In the shoulder of a robot arm, this part carries the hinge's torque from a gear reducer to the plate that swings the arm: up to 880 N m, either way, at 45°/s. Measured from the reducer's output face, the plate's near face lies 75 mm away on the same axis. The output has a centring recess, 80 mm across and 3 deep, and twelve M8 threads, 13 deep, on a 100 mm circle; its face is 134 mm across. In its middle the reducer's fast-spinning input shaft, 62 mm across, stands 1 mm past that face. The plate is 15 mm thick, with an 82 mm bore and twelve 9 mm holes on the same circle. The place is dry and under covers, weight on the arm is unwelcome, and 20 a year are needed.

Both neighbours have twelve holes on one 100 mm circle, so one set of M8 x 100 screws can pass through plate and ring into the reducer: 15 + 75 leaves 10 mm in the thread. Each screw clamps enough friction for 880 / (12 x 0.05) = 1.5 kN.

The ring is turned from 6061-T6, 118 mm outside and 75 long, with twelve 9 mm holes. That leaves 4.5 mm outside the holes. The bore is 74 mm, which clears the input shaft by 6 mm all round; a solid core would foul the shaft and add about 0.9 kg.

A pilot stands out at each end: 79.94 mm across and 2.5 long in the reducer's recess, which keeps it off the recess floor, and 81.94 mm across and 4 long in the plate. They centre the arm on the reducer, so the screws need not.

CAD program (FreeCAD, mm):

```python
"""Torque ring."""

from math import cos, radians, sin

import FreeCAD as App
import Part
from FreeCAD import Vector

SLIP = 0.06
CLEAR = {2: 2.4, 2.5: 2.9, 3: 3.4, 4: 4.5, 5: 5.5, 6: 6.6, 8: 9, 12: 13.5}


class Sizes:
    def __init__(self, out_z, recess, out_pcd, out_n, out_m):
        self.out_z = out_z
        self.recess = recess
        self.out_pcd = out_pcd
        self.out_n = out_n
        self.out_m = out_m


WAVE45 = Sizes(out_z=32, recess=80, out_pcd=100, out_n=12, out_m=8)
RECESS_DEEP = 3
UPRIGHT_Y = -222
HUB_Y = 100
HUB_PLATE = 15


def polar(r, angle):
    return r * cos(radians(angle)), r * sin(radians(angle))


def circle_of(pcd, n, start=0):
    return [polar(pcd / 2, start + 360 * k / n) for k in range(n)]


def polygon(points):
    return Part.Face(Part.makePolygon(points + points[:1]))


def section(points, lead_in=0.5):
    """Half the section of a turned piece from (diameter, z) corners, anticlockwise; outer corners get a lead-in chamfer."""
    spots, edge = [Vector(d / 2, 0, z) for d, z in points], []
    for before, here, after in zip(spots[-1:] + spots, spots, spots[1:] + spots[:1]):
        back, on = before - here, after - here
        size = min(lead_in, back.Length / 4, on.Length / 4)
        if here.x and size >= 0.25 and abs(back.dot(on)) < 1e-6 and on.cross(back).y < 0:
            edge += [here + back * (size / back.Length), here + on * (size / on.Length)]
        else:
            edge.append(here)
    return polygon(edge)


def holes(points, d, z, depth):
    """Holes that enter at z and run down."""
    return [Part.makeCylinder(d / 2, depth, Vector(x, y, z - depth)) for x, y in points]


TORQUE_RING = -UPRIGHT_Y - WAVE45.out_z - HUB_Y - HUB_PLATE

w = WAVE45
pilot, deep = w.recess - SLIP, RECESS_DEEP - 0.5
profile = section([(74, -deep), (pilot, -deep), (pilot, 0), (118, 0), (118, TORQUE_RING), (82 - SLIP, TORQUE_RING), (82 - SLIP, TORQUE_RING + 4), (74, TORQUE_RING + 4)])
drum = profile.revolve(Vector(0, 0, 0), Vector(0, 0, 1), 360)
drum = drum.cut(holes(circle_of(w.out_pcd, w.out_n), CLEAR[w.out_m], TORQUE_RING, TORQUE_RING))

result = drum
Part.show(result)
```
